Under the 2 mm steel roof of an 850 °C furnace, 120 mm are free for insulation; ordinary fibre board at 0.2 W/m K fills whatever this top layer leaves, and the steel should settle below about 60 °C in a room at 20 °C. Measured from the fan's axis, the well it is lowered into with the roof reaches 415 mm to each side, 304 forward and 430 back, and a 90 mm plug surrounds the shaft. Twelve flat studs, 10 x 3 mm, pass through at 125 and 300 mm to each side, in rows 220 forward, 40 back and 300 back, and three nuts of 8 mm diameter on a 108 mm circle, one of them straight to the right as seen from the front, with their screws, stand 3 mm below the steel; one layer is needed for each of 60 furnaces a year.

Ordinary board alone would not keep this roof cool: 120 mm at 0.2 W/m K lets about 790 / 0.6 = 1300 W/m² through. I make the top 40 mm of microporous silica board, at 0.03 W/m K, with 80 mm of ordinary board below it. The resistance rises to 0.40 + 1.33 = 1.73 m² K/W, and the flow falls to about 456 W/m². Lying against the steel, the panel's hot face stays near 670 °C.

The limit for the steel sets the 40 mm. A painted roof in still air sheds about 12 W/m² K, so it settles 456 / 12 = 38 K above the room, at 58 °C. A 30 mm panel would let 790 / (0.45 + 1.0) = 545 W/m² through, and the steel would settle 45 K above the room, at 65 °C, which is 5 K too hot.

It measures 828 x 730 mm, which leaves 1 mm at each side and 4 in front when the roof is lowered.

Stud holes are 11 mm, because a 10 x 3 stud measures 10.4 across its corners. A round hole can then be drilled, with little gap for heat. The plug's hole is 90.5 mm.

Three pockets, 10 mm wide and 6 deep, take the nuts and screw ends. Without them the panel would hang 3 mm off the steel. It is sawn, drilled and routed dry.

The part in OpenSCAD (millimetres):

```openscad
// Roof microporous panel. The origin is the middle of its underside, 65 mm behind the fan's axis;
// x points right, y back, and z up to the steel.

$fn = 96;

COLLAR_W = 830;
COLLAR_D = 114;
COLLAR_PROUD = 8;
BRICK_H = 114;
BRICK_T = 50;
ROOF_MICRO_T = 40;  // at 30, the steel above would settle at 65 C
FLOOR_ROWS = 6;
ROOM_Y0 = COLLAR_D - COLLAR_PROUD;
ROOM_Y1 = ROOM_Y0 + FLOOR_ROWS * BRICK_H;
LINING_L = ROOM_Y1 + BRICK_T - ROOM_Y0;
LINING_YM = ROOM_Y0 + LINING_L / 2;
ROOF_SEAL_GAP = 4;
ROOF_BOARD_W = COLLAR_W - 2;
ROOF_BOARD_L = LINING_L - ROOF_SEAL_GAP;
ROOF_BOARD_YM = LINING_YM + ROOF_SEAL_GAP / 2;
STUDS = [for (x = [-300, -125, 125, 300], y = [190, 450, 710]) [x, y]];
STUD_W = 10;
STUD_HOLE = STUD_W + 1;
FAN_Y = 410;
PLUG_DS = [70, 90];  // the shaft plug's two diameters; the second passes through this panel
PLUG_PLAY = 0.5;
RETAINER_SCREWS = 108;
CLINCH_POCKET = [10, 6];  // room in the board for the clinch nuts under the roof sheet
eps = 0.01;

// A flat plate, board or brick on z = 0, with through holes [x, y, diameter].
module plate(length, width, t, holes = []) {
    linear_extrude(t)
        difference() {
            square([length, width], center = true);
            for (h = holes)
                translate([h[0], h[1]])
                    circle(d = h[2]);
        }
}

module roof_layer(plug, t) {
    plate(ROOF_BOARD_W, ROOF_BOARD_L, t, concat(
        [[0, FAN_Y - ROOF_BOARD_YM, plug + PLUG_PLAY]],
        [for (s = STUDS) [s[0], s[1] - ROOF_BOARD_YM, STUD_HOLE]]
    ));
}

module panel() {
    difference() {
        roof_layer(PLUG_DS[1], ROOF_MICRO_T);
        translate([0, FAN_Y - ROOF_BOARD_YM, ROOF_MICRO_T - CLINCH_POCKET[1]])
            for (a = [0, 120, 240])
                rotate([0, 0, a])
                    translate([RETAINER_SCREWS / 2, 0, 0])
                        cylinder(d = CLINCH_POCKET[0], h = CLINCH_POCKET[1] + eps);
    }
}

panel();
```
